A bracelet is let out by hooking its clasp into one or another ring of a short chain, and the same ring also serves as the eye at each end of the row. Every ring must take the clasp's hook, 0.9 × 1.0 mm in section, beside the wires of two neighbours, which are 0.6 mm thick. As an eye it lies in a groove 0.7 mm wide and 0.75 mm high. A steady 10 N should leave no mark on it, and a 30 N tug must not part it. Fine steps of adjustment are wanted, so it should be as small as the hook allows. It is worn on the skin, in sweat and soap. Each bracelet uses twelve, or 7,200 a year.

The bore comes first. A 1 mm hook and two 0.6 mm wires, packed side by side, need about 1.65 mm. I give it 1.8 mm, which leaves a little play and sets the adjustment step at 1.8 mm.

The wire is 0.6 mm, which enters the 0.7 mm groove freely, and so the ring is 3 mm outside. At 10 N the bending stress is 0.318 × 10 × 1.2 / 0.0212 = 180 MPa, which hard-drawn phosphor bronze bears. With 0.5 mm wire round the same bore it would be about 300 MPa.

Rings are coiled on a mandrel, cut, linked open and closed by a laser weld. A torch would soften the whole ring; the laser softens only the seam, which is best turned away from the pull. The bronze has no nickel, and one ring for the eyes and most of the chain means one mandrel for all twelve. The chain's three larger rings, 3.5 mm outside, need a second mandrel but share the wire.

The part in CadQuery (millimetres):

```python
"""Small ring."""

import cadquery as cq

SMALL_RING = 3
WIRE = 0.6


def make_ring(outside):
    radius = (outside - WIRE) / 2
    return (
        cq.Workplane("XZ")
        .center(radius, 0)
        .circle(WIRE / 2)
        .revolve(360, (-radius, 0, 0), (-radius, 1, 0))
    )


result = make_ring(SMALL_RING)
```
